- Two lugs join the front of a mower's sheet cover to its chassis. The cover comes off for battery changes.
- Datum: an M6 thread in the middle of an upright block face, 30 mm wide and 28 high. The screw has a 17 mm washer.
- Above: the underside of the cover's 1.5 mm bonnet, 81.8 mm over the datum; the lug is welded to it.
- In front: a lamp shelf, welded against the lug about 35 mm over the datum.
- The welded cover may sit up to 1.5 mm high or low.
- Load: 200 N downward when someone leans on the bonnet.
- Rain and vibration. 600 a year.

Height error is the real problem here, as the load is small: 200 N on the 73 mm² left beside the screw is 3 MPa. So the screw passes through an upright slot, 6.6 mm wide and 9.6 long, which gives 1.5 mm up and down. The 17 mm washer covers it, and clamping holds the height.

The lug is a flat 3 mm plate of S235, laser cut. That is thick enough to weld to the thin bonnet and to the shelf, and it needs no fold.

It is 30 mm wide at the bottom, like the block's face, and widens to 40 at the top, which gives a longer weld and spreads the load in the 1.5 mm sheet. The lower end stops 11 mm under the screw, with corners of R8, so it doesn't catch when the cover is lowered.

CAD program (CadQuery, mm):

```python
"""Shell lug."""

import math
import cadquery as cq

SHELL_T = 1.5
ROOF_Z = 343
ROOF_FRONT = 33
STEP_ANGLE, STEP_H, BONNET_ANGLE = 53, 48, 2
LUG_W = 30
LUG_T, LUG_SCREW_Z, LUG_END = 3, 203, 11
LUG_FLARE = 5
BRACKET_T = 15
TRAY_L = 181
TRAY_Y = -144
CLEAR = {4: 4.5, 5: 5.5, 6: 6.6, 8: 9, 10: 10.5, 12: 13, 16: 16.3}  # clearance holes


def cos(angle):
    return math.cos(math.radians(angle))


def tan(angle):
    return math.tan(math.radians(angle))


KINK_Y, KINK_Z = ROOF_FRONT - STEP_H / tan(STEP_ANGLE), ROOF_Z - STEP_H
LUG_Y = TRAY_Y - TRAY_L / 2 - BRACKET_T


def bonnet_z(y):
    """Height of the bonnet's skin at y."""
    return KINK_Z - (KINK_Y - y) * tan(BONNET_ANGLE)


BONNET_UNDER = SHELL_T / cos(BONNET_ANGLE)
LUG_H = bonnet_z(LUG_Y - LUG_T) - BONNET_UNDER - LUG_SCREW_Z


def both_sides(corners):
    """The right half of an outline and its mirror image."""
    return [*corners, *((-x, y) for x, y in reversed(corners))]


slot = cq.Workplane("XY").slot2D(CLEAR[6] + 3, CLEAR[6], 90).extrude(LUG_T)

lug = (
    cq.Workplane("XY")
    .polyline(both_sides([(LUG_W / 2, -LUG_END), (LUG_W / 2 + LUG_FLARE, LUG_H)]))
    .close()
    .extrude(LUG_T)
    .edges("|Z")
    .edges("<Y")
    .fillet(8)
    .cut(slot)
)

result = lug
```
